When a wall clock is fully wound, an arm swings into the path of this piece and stops the key. The piece sits on the front end of the winding cone, the fusee.

Datum: the fusee's axis and its flat front end; angles counter-clockwise, seen from the front.
- The end face is about 20 mm across, with M2 threads 7 mm from the axis at 90° and 270°. A shaft of 7.95 mm passes through its middle.
- Winding turns the fusee clockwise. At the end, the arm's nose stands at 79°, between 13.8 and 15.8 mm from the axis, and reaches 1.0 to 2.1 mm in front of the end face.
- The clock's front plate is 3.6 mm in front of the end face. Other parts leave 19 mm of radius free.
- Load: 2 N·m, about 135 N at the nose, once a week.
- 300 a year.

The whole winding torque ends on one small face, so the piece is C45 steel, 2 mm thick, cut to profile, drilled and tumbled. Two millimetres covers nearly all the height that the nose can reach, and leaves 1.6 mm to the front plate.

The body is a disc of 11 mm radius. A hook rises from it to 16.5 mm, just past the nose's outer edge. Its leading face is radial at 79°, so it meets the nose squarely and does not push it aside. Behind a short tip the back falls away in a curve to 149°, which gives the hook a broad root.

Two M2 countersunk screws hold it. The one nearer the hook takes 2000/(2 × 7) = 143 N from the torque and half of the 135 N push, together 210 N, or about 100 MPa in shear. Their heads are sunk because the front plate is close. The 8.3 mm hole clears the shaft, so the screws alone locate the piece.

CAD program (CadQuery, mm):

```python
"""Stop piece."""

from math import cos, radians, sin
import cadquery as cq


def polar(r, angle, about=(0, 0)):
    return about[0] + r * cos(radians(angle)), about[1] + r * sin(radians(angle))


CENTRE = (0, 0)
FUSEE_BORE = 8
FUSEE_SCREWS = [(0, -7), (0, 7)]
STOP_T, STOP_R, STOP_HOOK_R, STOP_ANGLE = 2, 11, 16.5, 79


hook = (
    cq.Workplane("XY")
    .moveTo(*polar(STOP_HOOK_R, STOP_ANGLE + 8))
    .radiusArc(polar(STOP_R, STOP_ANGLE + 70), -STOP_HOOK_R)
    .lineTo(*CENTRE)
    .lineTo(*polar(STOP_HOOK_R, STOP_ANGLE))
    .close()
    .extrude(STOP_T)
)

piece = (
    cq.Workplane("XY")
    .circle(STOP_R)
    .extrude(STOP_T)
    .union(hook)
    .faces(">Z")
    .workplane(origin=(0, 0, STOP_T))
    .hole(FUSEE_BORE + 0.3)
    .faces(">Z")
    .workplane(origin=(0, 0, STOP_T))
    .pushPoints(FUSEE_SCREWS)
    .cskHole(2.2, 4.6, 90)
)

result = piece
```
